People near a robotic mower should see its state from a distance, by light from LEDs on a board inside the housing. The part sits on a roof that falls toward the front by 0.2 mm per mm, over a slot 56.4 mm wide and 3.4 mm fore and aft at the roof, and the board lies 34 mm below the roof there. From the slot's middle the roof is free for 25 mm ahead and 17 mm behind, between two sensor scoops that are 125 mm apart at 12 mm ahead and widen rearward; rain must stay out, and 2,000 are made a year.

The light has to climb from a board deep inside and then spread out. One polycarbonate moulding does both.

Below, a blade 56 mm wide and 3 mm thick fits the slot with 0.2 mm to spare on each side. It reaches 23 mm below the roof and catches the LEDs' light. It stops about 11 mm above the board, so some light is lost on the way, and brightness in sunshine has to be tested.

Above, the blade opens into a lens 98 mm long, 24 mm wide and 4 mm thick, which fills most of the space between the scoops. It lies flat on the slope and covers the slot by 10 mm ahead and behind, enough for a bead of glue that seals it. Its corners are rounded by 10 mm and its upper edge by 1.5 mm. Both lens and blade taper for the mould.

The model, in FreeCAD:

```python
"""Light strip, drawn where it sits on the mower: the origin lies on the ground under the rear axle, the nose points to -y and z runs up.
The slot's middle at the roof is at (0, -359, 367). STOP_AT is the middle of the underside of the LEDs' board, which is 1.6 thick."""

import math
import FreeCAD as App
import Part
from FreeCAD import Vector

DRAFT = 1
BROW_Y = -384
BROW_Z = 362
BROW_RISE = 0.2
STRIP_Y, STRIP_L, STRIP_W, STRIP_H = -359, 98, 24, 4
STOP_AT = (0, -329, 331.1)
LEFT = Vector(1, 0, 0)


def tan(degrees):
    return math.tan(math.radians(degrees))


def plan(size, z, grow=0.0):
    """A rounded oblong (half width, front y, rear y, corner radius) at height z."""
    half, front, rear, r = size[0] + grow, size[1] - grow, size[2] + grow, size[3] + grow
    up = Vector(0, 0, 1)
    return Part.Wire([
        Part.makeLine(Vector(r - half, front, z), Vector(half - r, front, z)),
        Part.makeCircle(r, Vector(half - r, front + r, z), up, 270, 360),
        Part.makeLine(Vector(half, front + r, z), Vector(half, rear - r, z)),
        Part.makeCircle(r, Vector(half - r, rear - r, z), up, 0, 90),
        Part.makeLine(Vector(half - r, rear, z), Vector(r - half, rear, z)),
        Part.makeCircle(r, Vector(r - half, rear - r, z), up, 90, 180),
        Part.makeLine(Vector(-half, rear - r, z), Vector(-half, front + r, z)),
        Part.makeCircle(r, Vector(r - half, front + r, z), up, 180, 270),
    ])


def tray(size, z0, z1, grow=0.0, draft=DRAFT):
    """That oblong from z0 to z1, narrowing by the draft on the way; a negative draft widens it."""
    return Part.makeLoft([plan(size, z0, grow), plan(size, z1, grow - abs(z1 - z0) * tan(draft))], True, True)


def brow_z(y):
    return BROW_Z + BROW_RISE * (y - BROW_Y)


def strip_guide(grow):
    return tray((28, STRIP_Y - 1.5, STRIP_Y + 1.5, 1), brow_z(STRIP_Y) + 2, STOP_AT[2] + 13, grow)


slope = App.Placement(Vector(0, STRIP_Y, brow_z(STRIP_Y)), App.Rotation(LEFT, math.degrees(math.atan(BROW_RISE))))
base_z = brow_z(STRIP_Y) - 5
strip = tray((STRIP_L / 2, STRIP_Y - STRIP_W / 2, STRIP_Y + STRIP_W / 2, 10), base_z, base_z + 14, draft=2)

# the slice between the roof's slope and STRIP_H above it
layer = Part.makeBox(STRIP_L + 20, STRIP_W + 20, STRIP_H, Vector(-STRIP_L / 2 - 10, -STRIP_W / 2 - 10, 0))
layer.Placement = slope
strip = strip.common(layer).Solids[0]

to_slope = slope.inverse()
top_edges = [e for e in strip.Edges
             if all(abs(to_slope.multVec(v.Point).z - STRIP_H) < 1e-3 for v in e.Vertexes)]
strip = strip.makeFillet(1.5, top_edges)
strip = strip.fuse(strip_guide(0)).removeSplitter()  # leads the light up from the LEDs

result = strip
Part.show(result)
```
